We raise a mower's cutter with a screw and need the frame that holds the lift's upper end, in a dry tub. 20,000 a year.

Origin on the cutter's axis, at the tops of four tub bosses for 3.9 mm screws: (±55, ±66). Two 7.94 mm guide rods at (41, ±41) end at z 91; they mustn't bind if their spacing varies. Sleeves 15.5 mm thick slide on them and must be stopped at z 85. The cup between them rises to z 68.

The lead screw at (58, 0) runs in a flanged bush, 8 mm outside, whose flange seats from below at z 69. Its gearmotor hangs at (85, 0), flange at z 69 too: 12 mm pilot, four M2.5 on a 17 mm circle at 45°. A 6 mm switch at (-37, -37) senses from z 70. A cable loops up through the middle, 60 mm wide. The screw can push 120 N up.

Everything that must line up at the lift's upper end goes into one moulding, so that nothing there needs adjusting. Nylon with 30 % glass keeps the gear centres and bears the screw's thrust.

A 3 mm plate lies at z 69, just above the cup's highest point, with a 72 mm opening and a raised lip for the cable. Four legs stand on the bosses. They are hollow, and the screws go down inside them. The screw's axis is almost in line with the two front legs, so they share most of the 120 N, about 60 N each. Ribs 10 mm deep stiffen the left and right edges.

Two towers rise above the plate. The sleeves enter them and stop at z 85, which saves height under the plate. Above that, one tower holds its rod closely. The other has a slot with 0.5 mm of float to each side, so the rods can't bind. Motor pilot and bush seat lie in the same plate, so the gear centres need no setting.

The model, in CadQuery:

```python
"""Lift frame. Stands about the cutter's axis, with x forward. The tops of the tub's bosses, z 0 in the brief, are at z = 132 here."""

import math
import cadquery as cq

WALL = 3
BIG = dict(d=3.9, pilot=3, clear=4.4, boss=8.4)
BUSH_GRIP = 0.03
HALL_D = 6
PRESS = 0.2
END_PLAY = 0.5
FLOOR_Z = 118
FLOOR_TOP = FLOOR_Z + WALL
CUP_R = 42
SLEEVE_UP = 16
GUIDE_R = 58
ROD_D = 7.938
ROD_L = 102
ROD_TURNS = (-45, 45)  # near the lead screw, so that the carriage doesn't cock
RODS = [(GUIDE_R * math.cos(math.radians(a)), GUIDE_R * math.sin(math.radians(a))) for a in ROD_TURNS]
FRAME_Z, FRAME_FOOT_Z = 201, 132
FRAME_LEGS = [(a * 55, b * 66) for a in (-1, 1) for b in (-1, 1)]
HOME_AT = (-37, -37)
MODULE = 1
GEAR_TEETH = 36
PINION_TEETH = 18
PINION_X = GUIDE_R + MODULE * (GEAR_TEETH + PINION_TEETH) / 2
LIFT_MOTOR_PCD = 17


def tan(degrees):
    return math.tan(math.radians(degrees))


def ring_of(radius, count, turn=0, x=0, y=0):
    return [(x + radius * math.cos(a := math.radians(turn + 360 * k / count)), y + radius * math.sin(a)) for k in range(count)]


def turned(*profile):
    """A body of revolution about z, from (radius, z) corners."""
    return cq.Workplane("XZ").polyline(profile).close().revolve(360, (0, 0), (0, 1))


def peg(d, root, tip, draft=1):
    """A round post that is d across at its tip and grows towards its root."""
    return turned((0, root), (d / 2 + abs(tip - root) * tan(draft), root), (d / 2, tip), (0, tip))


def bore(d, mouth, floor, lead=0.5, draft=0):
    """The room of a hole with a lead-in at its mouth."""
    return turned((0, mouth), (d / 2 + lead, mouth), (d / 2, mouth + math.copysign(lead, floor - mouth)), (d / 2 - abs(floor - mouth) * tan(draft), floor), (0, floor))


def placed(shape, places):
    """Copies of a body at points of the plan."""
    return cq.Workplane("XY").pushPoints(places).eachpoint(lambda loc: shape.val().moved(loc), True)


def ribbed_seat(d, mouth, floor):
    """The room of a seat that grips by crush ribs, which yield before its wall does."""
    ribs = peg(1.2, floor, mouth + math.copysign(0.6, floor - mouth), 0)
    room = bore(d + 0.1 + 2 * abs(floor - mouth) * tan(0.6), mouth, floor, 0.4, 0.6)
    return room.cut(placed(ribs, ring_of((d - PRESS) / 2 + 0.6, 6 if d > 6 else 3)))


def plate(x, length, width, radius):
    """A wall of the frame's top with round corners."""
    return (
        cq.Workplane("XY", origin=(x, 0, FRAME_Z))
        .box(length, width, WALL, centered=(True, True, False))
        .edges("|Z")
        .fillet(radius)
    )


def rod_slot(mouth, floor):
    """The left rod floats sideways in its seats, so that the two rods can't bind the carriage."""
    grow = (floor - mouth) * tan(0.5)
    outline = cq.Sketch().rect(ROD_D + 0.15 + 2 * grow, ROD_D + 1 + 2 * grow).vertices().fillet(ROD_D / 2 + grow)
    return cq.Workplane("XY", origin=(0, 0, mouth)).placeSketch(outline).extrude(floor - mouth, taper=0.5)


def frame_leg(depth):
    return peg(15 - 2 * depth * 0.85, FRAME_Z + WALL, FRAME_FOOT_Z + depth, 1.2)


top, arch, rod_top = FRAME_Z + WALL, FRAME_Z + SLEEVE_UP, FLOOR_TOP + ROD_L + END_PLAY

ribs = (
    cq.Workplane("XY", origin=(0, 0, FRAME_Z))
    .workplane(invert=True)
    .pushPoints([(0, -FRAME_LEGS[-1][1] - 6), (0, FRAME_LEGS[-1][1] + 6)])
    .rect(96, 2)
    .extrude(10, taper=0.5)
)

frame = (
    plate(0, 2 * FRAME_LEGS[-1][0] + 26, 2 * FRAME_LEGS[-1][1] + 26, 13)
    .union(plate(PINION_X - 10, 54, 52, 12))
    .cut(peg(2 * (CUP_R - 6), FRAME_Z, top, 0))
    .union(turned((CUP_R - 6, top), (CUP_R - 4, top), (CUP_R - 4.1, top + 2), (CUP_R - 5.9, top + 2)))
    .union(ribs)
    .union(placed(frame_leg(0), FRAME_LEGS))
    .cut(placed(frame_leg(WALL), FRAME_LEGS))
    .cut(placed(peg(BIG["clear"], FRAME_FOOT_Z, top, 0), FRAME_LEGS))
)

# towers that the carriage's sleeves rise into
frame = (
    frame.union(placed(peg(22.5, top, arch + 2.5), RODS))
    .union(placed(peg(13.5, arch + 2.5, rod_top + 2.5), RODS))
    .cut(placed(peg(17.5, FRAME_Z, arch), RODS))
    .cut(placed(bore(ROD_D + 0.15, arch, rod_top), RODS[:1]))
    .cut(placed(rod_slot(arch, rod_top), RODS[1:]))
)

frame = (
    frame.union(placed(peg(12.5, top, FRAME_Z + 5), [(GUIDE_R, 0)]))
    .cut(placed(bore(8 - BUSH_GRIP, FRAME_Z, FRAME_Z + 5, 0.4), [(GUIDE_R, 0)]))
    .cut(placed(peg(12.1, FRAME_Z, top, 0), [(PINION_X, 0)]))
    .cut(placed(peg(2.8, FRAME_Z, top, 0), ring_of(LIFT_MOTOR_PCD / 2, 4, 45, PINION_X)))
    .union(placed(peg(10.5, top, top + 4), [HOME_AT]))
    .cut(placed(ribbed_seat(HALL_D, top + 4, FRAME_Z), [HOME_AT]))
)

result = frame
```
